Cover for the cable opening in the foot of a welding robot. A fitter takes it off perhaps once a year.

- The opening is 48 × 28 mm, in the middle of a flat, upright aluminium face 78 wide and 52 high, whose upright edges are rounded to 4 mm.
- A foam gasket frames the opening. It measures 53 × 33 outside and lies in a recess 1.4 deep, out of which its free thickness of 2 mm stands.
- Four M3 threads, 8 deep, lie on a 60 × 34 rectangle about the same centre. M3 × 8 button-head screws are used.
- With its gasket it must keep out dust and splashes to IP54. Sparks will reach it, but no load apart from the gasket's push.

Only soft foam pushes on this cover, so a flat sheet will do, provided it doesn't bow between its screws. I take 1.5 mm 5052-H32: light, rustproof and, unlike plastic, not marked through by sparks.

It is laser cut to 70 × 44 mm with 3 mm corners, tumbled to take off the burr, and painted. That fills the flat between the rounded edges, stops 4 mm short above and below, and covers the gasket by 8.5 mm at the ends and 5.5 mm above and below.

The four Ø3.4 holes sit 5 mm from the edges. When the screws are tight the plate lies flat on the face, and the recess sets the foam at 1.4 mm. The fitter can't crush it by overtightening.

The part in CadQuery (millimetres):

```python
"""Service plate."""

import cadquery as cq

NAME_W, NAME_H, NAME_T, NAME_SCREWS = 70, 44, 1.5, (60, 34)
CLEAR = {2.5: 2.9, 3: 3.4, 4: 4.5, 5: 5.5, 6: 6.6, 8: 9, 10: 11, 12: 13.5}


def make_service_plate():
    return (
        cq.Workplane("XY")
        .box(NAME_W, NAME_H, NAME_T, centered=(True, True, False))
        .edges("|Z")
        .fillet(3)
        .faces(">Z")
        .workplane(origin=(0, 0, NAME_T))
        .rarray(*NAME_SCREWS, 2, 2)
        .hole(CLEAR[3])
    )


result = make_service_plate()
```
